Four toothed cores, each 11 mm long, turn inside a stepper motor's 35 mm stator bore with a gap of 0.075 mm, and this sheet makes up nearly all of each core. The stator's teeth have a pitch of 7.2°, the cores are pressed on a knurled 10 mm shaft seat and together pass 2.3 N m to it, and magnet rings of 33 mm outside and 10.4 mm inside are bonded between them, feeding flux along the axis. Each motor takes 84 sheets, or 1.68 million a year.

The stator's 7.2° pitch fixes 50 teeth, and the gap fixes a finished diameter of 34.85 mm. Sheets of 0.5 mm M400-50A limit eddy currents as the teeth pass the poles, and 1.68 million a year suit a progressive die.

The grooves are 1.3 mm wide and 1 mm deep with round bottoms, or 0.9 mm deep once the rim is ground, which leaves teeth about 0.9 mm wide at the rim. Their roots lie on 33.05 mm, so a centred 33 mm magnet does not stand out into the grooves. Its 10.4 mm bore lets it sit up to 0.2 mm off centre on the seat; it then stands 0.175 mm into them on one side, still 0.725 mm below the ground rim.

Four half-sheared pegs, 2 mm across on an 11 mm radius, lock each sheet 0.25 mm deep into its neighbour. The core leaves the die as one block and can be pressed on as one.

The bore is 9.97 mm, 0.03 mm under the seat. At its 5 mm radius, 2.3 N m is 460 N, shared by 44 mm of core length. A die cannot hold the gap by itself, so the rim is ground once the cores are on the shaft. A sheet cut at the finished 34.85 mm would leave nothing to grind: 0.1 mm taken off each side would open the gap to 0.175 mm. The die therefore cuts the rim at 35.05 mm, 0.1 mm more a side, with the groove roots kept on 33.05 mm. The sheet that ends each core is ground in the same pass, so its designer is asked for the same 35.05 mm rim.

The part in CadQuery (millimetres):

```python
"""Rotor lamination."""

import cadquery as cq

SHEET = 0.5
BORE_D = 35
GROOVE_W, GROOVE_DEPTH = 1.3, 0.9
PEG_D = 2
PEG_H = 0.25
ROTOR_TEETH, AIR_GAP = 50, 0.075
ROTOR_D = BORE_D - 2 * AIR_GAP
RIM_STOCK = 0.1  # left on the rim, which is ground to ROTOR_D once the cores are on the shaft
CORE_BORE_D = 9.97
ROTOR_PEG_R = 11

ROTOR_GROOVE = (ROTOR_D / 2 - GROOVE_DEPTH + GROOVE_W / 2, ROTOR_D / 2 + 0.5)

section = (
    cq.Workplane("XY")
    .circle(ROTOR_D / 2 + RIM_STOCK)
    .circle(CORE_BORE_D / 2)
    .extrude(SHEET)
    .polarArray(sum(ROTOR_GROOVE) / 2, 0, 360, ROTOR_TEETH)
    .slot2D(ROTOR_GROOVE[1] - ROTOR_GROOVE[0] + GROOVE_W, GROOVE_W)
    .cutBlind(SHEET)
)

pegs = (
    cq.Workplane("XY", origin=(0, 0, SHEET))
    .polarArray(ROTOR_PEG_R, 0, 360, 4)
    .circle(PEG_D / 2)
    .extrude(PEG_H)
)

result = (
    section
    .polarArray(ROTOR_PEG_R, 0, 360, 4)
    .circle(PEG_D / 2)
    .cutBlind(PEG_H)
    .union(pegs)
)
```
